All leads of a robot enter through one closed box on the side of its foot. Datum is the centre of the box's back, with x across, y up and z outward. The foot offers four M8 threads at x = ±105, y = −29 and −67, an M6 earth thread at (−90, −28), and a 150 × 48 mm cable opening centred at (0, −48). In front, a 290 × 170 mm connector panel lies on a gasket at z = 140, with M5 screws at (±134, ±74); its connector reaches 8 mm inside, and leads up to Ø12 must turn from it to the opening. On the right, at x = 145, sits an electronics box: M5 screws at y = ±35, z = 23 and 99, and a cable opening 32 × 48 mm at y = −52, z = 61. Purge air keeps dust out at up to 50 mbar. 1,000 a year.

A deep box with screw posts and a flat pad on its side suits a sand casting in A356; the pattern pays at 1,000 a year. It is cast rim up round a hanging core, with 1.5° of draft, and only the rim is faced.

Walls and floor are 6 mm. At 50 mbar the panel is pushed off with 0.29 × 0.17 × 5,000 = 250 N, little for four M5 screws. These go 10 mm deep into posts in the corners, which keep the threads clear of the gasket's inner edge.

The inside is 134 mm deep. It leaves 126 mm behind the connector for the leads to turn.

Draft makes the side lean, so a pad of 140 × 104 mm stands square for the electronics box. Its edge toward the rim stands 0.8 mm proud of the side and would tear the sand as the pattern is drawn, so a side core forms the pad and its cable opening. The floor has the cable opening, four clearance holes for the M8 screws and one for the earth screw. Two M5 threads on top take a bracket for a user's own lines.

CAD program (CadQuery, mm):

```python
"""Connector box."""

from math import cos, radians, sin
import cadquery as cq

STOCK = 3
PITCH = {3: 0.5, 4: 0.7, 5: 0.8, 6: 1, 8: 1.25, 10: 1.5, 12: 1.75, 16: 2, 20: 2.5, 24: 3}
CLEAR = {3: 3.4, 4: 4.5, 5: 5.5, 6: 6.6, 8: 9, 10: 11, 12: 13.5, 16: 17.5, 20: 22, 24: 25}
BASE_TOP_R = 452
BOX_W = 290
BOX_H = 170
BOX_DEEP = 140
BOX_Z = 100
BOX_WALL = 6
BOX_DRAFT = 1.5
RDC_X = -513


def corners_of(w, h, x=0, y=0):
    return [(x + i * w / 2, y + j * h / 2) for i, j in ((1, 1), (-1, 1), (-1, -1), (1, -1))]


def tapped(d, depth):
    """A blind tapped hole: the thread at its major diameter, then the drill's point."""
    core = d - PITCH[d]
    full = depth + 2 * PITCH[d]
    profile = [(0, 0), (d / 2, 0), (d / 2, -depth), (core / 2, -depth), (core / 2, -full), (0, -full - 0.3 * core)]
    return cq.Workplane("XZ").polyline(profile).close().revolve().val()


BOX_SCREWS = corners_of(210, 38, 0, 52 - BOX_Z)
BOX_EARTH = (-90, 72 - BOX_Z)
BOX_LID_SCREWS = corners_of(BOX_W - 22, BOX_H - 22)
RDC_ON_BOX = (BOX_W / 2, 0, -RDC_X - BASE_TOP_R)
RDC_SCREWS = corners_of(70, 76)


def box_mouth(w, h, lid_screws):
    """The opening of a box, with a post in each corner."""
    x, y = w / 2 - BOX_WALL, h / 2 - BOX_WALL
    px, py = lid_screws[0][0] - 8, lid_screws[0][1] - 8
    corner = [(x, py), (px, py), (px, y)]
    points = [(i * a, j * b) for i, j in ((1, 1), (-1, 1), (-1, -1), (1, -1)) for a, b in corner[::i * j]]
    return (
        cq.Sketch()
        .polygon(points + points[:1])
        .vertices("not(>X or <X or >Y or <Y)")
        .fillet(5)
        .reset()
        .vertices(">X or <X or >Y or <Y")
        .fillet(6)
        .reset()
    )


# casting
rim = cq.Workplane("XY", origin=(0, 0, BOX_DEEP + STOCK))
side = cq.Workplane("YZ", origin=RDC_ON_BOX)

skin = rim.placeSketch(cq.Sketch().rect(BOX_W, BOX_H).vertices().fillet(10).reset()).extrude(
    -BOX_DEEP - STOCK, combine=False, taper=BOX_DRAFT
)
hollow = rim.placeSketch(box_mouth(BOX_W, BOX_H, BOX_LID_SCREWS)).extrude(
    BOX_WALL - BOX_DEEP - STOCK, combine=False, taper=BOX_DRAFT
)
pad = side.rect(140, 104).extrude(-5, combine=False).edges("|X").fillet(8)
rdc_window = side.pushPoints([(-52, 0)]).rect(32, 48).extrude(-14, combine=False).edges("|X").fillet(10)
box_window = cq.Workplane("XY", origin=(0, 52 - BOX_Z, 0)).rect(150, 48).extrude(BOX_WALL).edges("|Z").fillet(12)

box = skin.cut(hollow).union(pad).cut(rdc_window).cut(box_window)

# machined rim
box = box.cut(
    cq.Workplane("XY", origin=(0, 0, BOX_DEEP)).box(2 * BOX_W, 2 * BOX_H, 10, centered=(True, True, False))
)

# lid
lid_thread = tapped(5, 11)
box = box.cut(
    cq.Workplane("XY", origin=(0, 0, BOX_DEEP))
    .pushPoints(BOX_LID_SCREWS)
    .eachpoint(lambda loc: lid_thread.moved(loc), useLocalCoordinates=True)
)

# base and earth
box = box.cut(cq.Workplane("XY").pushPoints(BOX_SCREWS).circle(CLEAR[8] / 2).extrude(BOX_WALL))
box = box.cut(cq.Workplane("XY").pushPoints([BOX_EARTH]).circle(CLEAR[6] / 2).extrude(BOX_WALL))

# converter box
box = box.cut(side.pushPoints(RDC_SCREWS).circle(5 / 2).extrude(-BOX_WALL - 4, combine=False))

# top, for the bracket of a user's supply lines
box_top = cq.Plane(
    origin=(0, BOX_H / 2, BOX_DEEP + STOCK),
    xDir=(1, 0, 0),
    normal=(0, cos(radians(BOX_DRAFT)), -sin(radians(BOX_DRAFT))),
)
box = box.cut(cq.Workplane(box_top).pushPoints([(-30, 60), (30, 60)]).circle(5 / 2).extrude(-BOX_WALL - 1))

result = box
```
